A hydraulic cylinder raises and lowers a cradle with two water pumps. We need the member that brings its force into the cradle, on the middle plane between the pumps.

All positions are forward (y) and up (z) from the cradle's pivot. Two 10 mm cross plates start at y 190 and 560, and a 6 mm nose plate at y 928. Each has a slot 13.2 wide on the middle plane, open at the top, with its floor at z 70. The cross plates can be welded to; the nose plate must come off. A thin roof lies on the cradle's top at z 134, from y 565 to 931.

The cylinder's fork has a 12.8 mm gap and a 15.75 mm pin at y 985, z 95. It pulls up with 2.8 kN or pushes down with 4.0 kN. Flood water, silt and salt. One a vehicle, 80 a year.

The fork and slots leave room for one flat plate, so I use 12 mm S235, laser-cut, with the pin's eye reamed to 16. At its nominal thickness, bare, it gets 0.8 mm of play in the fork, and the slots take it with its paint on. Hot-rolled plate can come up to 0.9 mm over, which the fork won't take: any plate over 12.4 mm is ground down to that within 40 mm of the pin, on both faces, before it is painted.

It fills the height from the slot floors to the roof: 64 mm. It starts 15 mm behind the rear cross plate, to leave length for a weld on both faces.

The worst section is at the front cross plate, 415 mm from the pin. Pulling up, 2.8 kN × 415 / (12 × 64² / 6) = 142 MPa. Pushing down, 4.0 kN would give 203 MPa with no other help, still under the yield of 235; in fact the plate then bears on the nose plate's slot as well.

Round the eye a 25 mm radius leaves 17 mm of wall. The pin presses with 4,000 / (15.75 × 12) = 21 MPa.

The part in build123d (millimetres):

```python
"""Cradle spine."""

from functools import cache
from build123d import *

YOKE_Y = (190, 560)
YOKE_H = 268
SPINE_T = 12
SPINE_Z = 70
ROD_PIN = (985, 95)
NOSE_PLATE = 928
NOSE_T = 6
CLEVIS_PIN = 16
CUT = Mode.SUBTRACT
CRADLE_TOP, CRADLE_END = YOKE_H / 2, NOSE_PLATE + NOSE_T


@cache
def make_cradle_spine():
    low, high, (y, z) = SPINE_Z, CRADLE_TOP, ROD_PIN
    with BuildPart() as part:
        with BuildSketch(Plane.YZ):
            with BuildLine():
                Polyline((y, z - 25), (YOKE_Y[0] - 15, low), (YOKE_Y[0] - 15, high), (CRADLE_END, high), (y, z + 25))
                ThreePointArc((y, z + 25), (y + 25, z), (y, z - 25))
            make_face()
            with Locations(ROD_PIN):
                Circle(CLEVIS_PIN / 2, mode=CUT)
        extrude(amount=SPINE_T / 2, both=True)
    return part.part


result = make_cradle_spine()
```
